- A hollow wing on a moving crossbeam is closed by a loose sheet lid. This part holds the lid down and keeps it from rattling.
- Datum: the lid's root edge at its middle line, measured along the lid.
- Lid: steel, 3 thick, 430 long, 720 wide at the root and 100 at the tip; about 4 kg. It has two 9 mm holes on the middle line, at 50 and 200.
- Under it stands a 16 mm web with M8 threads at the same places. The lid has no other screws. Its sloping sides and its tip lie loose on the wing's 6 mm walls, whose tops are level with the web's.
- The crossbeam's upright cover stands over the lid's first 2 from the root edge.
- The crossbeam travels at up to 667 mm/s and stops hard, all day.
- The part stays within the lid's outline and is in plain view.
- Needed: 200 a year.

Two screws on the middle line would pinch a 3 mm lid locally and leave its wide root free to drum. This rib stiffens the lid's middle. It is laser-cut from 15 mm S235, drilled and powder-coated. For equal width it is (15 / 3)³ = 125 times as stiff as the lid, so it stays straight when the screws are tightened.

Alone, it can't keep the whole lid from rattling. Web and walls are level, so the screws' pull goes straight into the web, and at the root (720 - 250) / 2 = 235 of lid on each side of the rib would rest on the walls by their weight alone. So the crossbeam's designer is asked for a self-adhesive strip of soft foam, 6 wide and 2 thick, on top of the painted walls: the lid, clamped down to the web, then bends over the strip and stays pressed on it. Even with the strip squeezed to 1, the lid at the root presses on it with about 3 x 210,000 x (3³ / 12) / 235³ = 0.11 N per mm, where its weight alone gives 0.03. The lid's root corners rise by less than 2, and the edge of the crossbeam's cover is 3 above them.

It is widest at the root, where the lid is widest: 250 there, narrowing to 24 over a length of 362. It ends 65 short of the lid's tip.

It starts 3 from the root edge, which leaves about 1 to the crossbeam's cover. Flush with the lid's edge, it would run into that cover.

The two holes are 9, in line with those of the lid, so the same M8 screws clamp rib and lid to the web.

The model, in CadQuery:

```python
"""Wing rib."""

import cadquery as cq

CLEAR = {4: 4.5, 5: 5.5, 6: 6.6, 8: 9, 10: 11, 12: 13.5, 16: 17.5}
WING_LID_T, WING_RIB_T = 3, 15
WING_SCREWS = [(50, 0), (200, 0)]

result = (
    cq.Workplane("XY", origin=(0, 0, WING_LID_T))
    .polyline([(3, -125), (365, -12), (365, 12), (3, 125)])
    .close()
    .extrude(WING_RIB_T)
    .faces(">Z")
    .workplane(origin=(0, 0, 0))
    .pushPoints(WING_SCREWS)
    .hole(CLEAR[8])
)
```
